At the back of a cleaning robot, one piece must hold and insulate two live charging contacts (up to 50.4 V) and three sensors that guide it to its wall station. From the midpoint between the contacts, in the plane of their backs, the neighbours are: copper bars 40 × 18 × 6 mm at x ±45, each with M3 threads 24 mm apart and a cable lug screwed to its middle from behind; a beacon sensor 44 × 22 × 11 mm at the centre; and range sensors 42 × 18 × 12 mm at ±92. Each sensor has two M3 threads 24 mm apart and a lead 4 mm above its middle. The piece hangs from a steel plate 30 mm higher, with two 4.5 mm holes at x ±12, 13 mm forward, the battery's back is 22 mm forward and its two charging terminals, 16 mm wide at x ±125, stand 8 mm out of it towards the piece, the station pushes with up to 100 N, and 150 are needed a year.

Pockets from one side, recesses from the other and a tongue on top would need a costly mould, so I print it in PA12, which also insulates.

The body is 232 × 30 × 14 mm. Its ends stop 1 mm short of the battery's terminals, measured sideways, and keep 2.5 mm of wall beyond the outer pockets. At 234 mm they would meet the terminals' corners with no gap, and the battery could catch on them as it is fitted. Three pockets 11 mm deep take the sensors and leave a 3 mm floor for their screws and leads. The copper bars lie on the face, and their M3 heads are sunk 3 mm into the back. Behind each bar a 13 × 19 mm slot goes right through, so the lug lies on copper. Clamped through plastic, that joint would loosen as the plastic creeps.

A 44 × 15 mm tongue rises to the plate, with two 3.2 mm pilot holes 16 mm deep for thread-forming screws. A push of 100 N, 30 mm below the plate, pries on the tongue's front edge, 7 mm from the screws: 3,000/7/2 = 214 N on each screw.

The model, in CadQuery:

```python
"""Contact carrier. Insulates the two charging contacts and holds the sensors that guide the robot back to its dock. Origin: midway between the contacts, in the plane of their backs; forward is -y."""

import cadquery as cq

SIDES = (-1, 1)
CLEAR = {3: 3.4, 4: 4.5, 5: 5.5, 6: 6.6, 8: 9, 10: 11}  # ISO 273 medium clearance holes
PILOT = 2.7  # for a 3.5 thread-forming screw; the 4.2 screws used here need 0.5 more
PLATE_Z = 92
PLATE_REAR = 316
CONTACT_X = 45
CONTACT_Z = 62
CONTACT_FACE = 322
CONTACT_BOLTS = [(s * 12, PLATE_REAR - 7) for s in SIDES]
REAR_WINDOWS = [(0, 45, 23), *((s * 92, 43, 19) for s in SIDES)]
REAR_POCKET = 11

top, back = PLATE_Z - CONTACT_Z, -REAR_POCKET - 3
bolts = [(s * CONTACT_X + k * 12, 0) for s in SIDES for k in SIDES]

# each end stops 1 mm short of a battery terminal
part = cq.Workplane("XZ").center(0, -2).rect(232, 30).extrude(-back).edges("|Y").fillet(3)
lug = (
    cq.Workplane("XY", origin=(0, -12.5, 9))
    .rect(44, 15)
    .extrude(top - 9)
    .edges("|Z")
    .fillet(3)
)
part = part.union(lug)
part = part.cut(
    cq.Workplane("XY", origin=(0, -CONTACT_FACE, top))
    .pushPoints(CONTACT_BOLTS)
    .circle((PILOT + 0.5) / 2)
    .extrude(-16)
)

for x, width, height in REAR_WINDOWS:
    window = (
        cq.Workplane("XZ")
        .center(x, 0)
        .rect(width, height)
        .extrude(REAR_POCKET)
        .edges("|Y")
        .fillet(3)
    )
    screws = (
        cq.Workplane("XZ")
        .pushPoints([(x - 12, 0), (x + 12, 0)])
        .circle(CLEAR[3] / 2)
        .extrude(-back)
    )
    sensor = cq.Workplane("XZ").center(x, 4).circle(7 / 2).extrude(-back)
    part = part.cut(window).cut(screws).cut(sensor)

part = part.cut(cq.Workplane("XZ").pushPoints(bolts).circle(CLEAR[3] / 2).extrude(-back))
part = part.cut(
    cq.Workplane("XZ")
    .workplane(offset=REAR_POCKET)
    .pushPoints(bolts)
    .circle(6.4 / 2)
    .extrude(-back - REAR_POCKET)
)
# the lug lies on the copper itself
part = part.cut(
    cq.Workplane("XZ")
    .pushPoints([(s * CONTACT_X, -3) for s in SIDES])
    .slot2D(19, 13, 90)
    .extrude(-back)
)

result = part
```
